This sheet closes one side of the air jacket round a fireplace insert. Two are used, left and right. Positions in mm, back from the firebox's front face and up from the hearth.

- The jacket runs from 127 to 586 back and up to 614. Its lower rear corner has a 25 radius.
- Tapping screws, 4.8 mm: at 273, 364, 455 and 546 back, 603 up; and at 48, 175, 302, 429 and 556 up, 576 back.
- M5 screws into the base rail: at 159, 288, 417 and 546 back, 11 up.
- A levelling nut, 19 across flats, is welded to the rail outside the sheet, at 497 back and 6 to 16 up. Only one corner of it meets the rail, so it is 3.5 wide at the sheet's outer face. The sheet goes on after it, from above.
- Outdoor air may be connected on site, opposite a 140 × 48 opening centred 354 back and 47 up. Until then the place stays covered; it need not be airtight.
- Warm air inside, damp masonry outside.
- 4,000 a year.

All the flanges are on the neighbours, so this piece can stay flat, and a flat sheet serves left and right alike. It is 1 mm galvanised steel DX51D, which stands the damp without paint. Laser cutting is the only operation.

The outline follows the jacket, with the 25 mm corner at the lower rear. All thirteen screw holes are 5.5 mm, which suits both screw sizes and gives some play for the bent neighbours. A notch 14 mm wide and 17 high lets the sheet pass the levelling nut and its weld.

For outdoor air, a 1.5 mm slit outlines a 140 × 48 mm knockout. Two tabs, each 2 mm wide, hold it in, and the fitter breaks them. Four 3.7 mm pilot holes round it, at 156 × 45 mm, take tapping screws for a duct adapter.

The model, in FreeCAD:

```python
"""Jacket side."""

import FreeCAD as App
import Part
from FreeCAD import Vector

SHEET = 1
PILOT, CLEAR = 3.7, 5.5  # holes for 4.8 tapping screws
LEVEL_Y = 497
JACKET_Y = (127, 586)
JACKET_Z = 614
JACKET_R = 25
FLANGE = 20
TOP_SCREWS = [(273 + 91 * i, 603) for i in range(4)]
REAR_SCREWS = [(576, 48 + 127 * i) for i in range(5)]
RAIL_SCREWS = [(159 + 129 * i, 11) for i in range(4)]
KNOCKOUT_Y, KNOCKOUT_Z, KNOCKOUT, KNOCKOUT_HOLES = 354, 47, (140, 48), (156, 45)


def block(width, height):
    """Box through the sheet, centred on the knockout."""
    return Part.makeBox(
        2 * SHEET,
        width,
        height,
        Vector(-SHEET, KNOCKOUT_Y - width / 2, KNOCKOUT_Z - height / 2),
    )


def hole(y, z, diameter):
    """Cylinder through the sheet."""
    return Part.makeCylinder(
        diameter / 2, 2 * SHEET, Vector(-SHEET, y, z), Vector(1, 0, 0)
    )


side = Part.makeBox(
    SHEET, JACKET_Y[1] - JACKET_Y[0], JACKET_Z, Vector(-SHEET / 2, JACKET_Y[0], 0)
)
corner = Vector(0, JACKET_Y[1], 0)
side = side.makeFillet(
    JACKET_R, [e for e in side.Edges if e.CenterOfMass.isEqual(corner, 1e-4)]
)

# knockout for outside air, on two tabs
knockout = block(*KNOCKOUT).cut(block(KNOCKOUT[0] - 3, KNOCKOUT[1] - 3))
tabs = block(2, KNOCKOUT[1])
side = side.cut(knockout.cut(tabs))

holes = [
    hole(
        KNOCKOUT_Y + i * KNOCKOUT_HOLES[0] / 2,
        KNOCKOUT_Z + j * KNOCKOUT_HOLES[1] / 2,
        PILOT,
    )
    for i in (-1, 1)
    for j in (-1, 1)
]
holes += [hole(y, z, CLEAR) for y, z in TOP_SCREWS + REAR_SCREWS + RAIL_SCREWS]
side = side.cut(Part.makeCompound(holes))

# passes the levelling nut
notch = Part.makeBox(2 * SHEET, 14, FLANGE - 3, Vector(-SHEET, LEVEL_Y - 7, 0))

result = side.cut(notch)
Part.show(result)
```
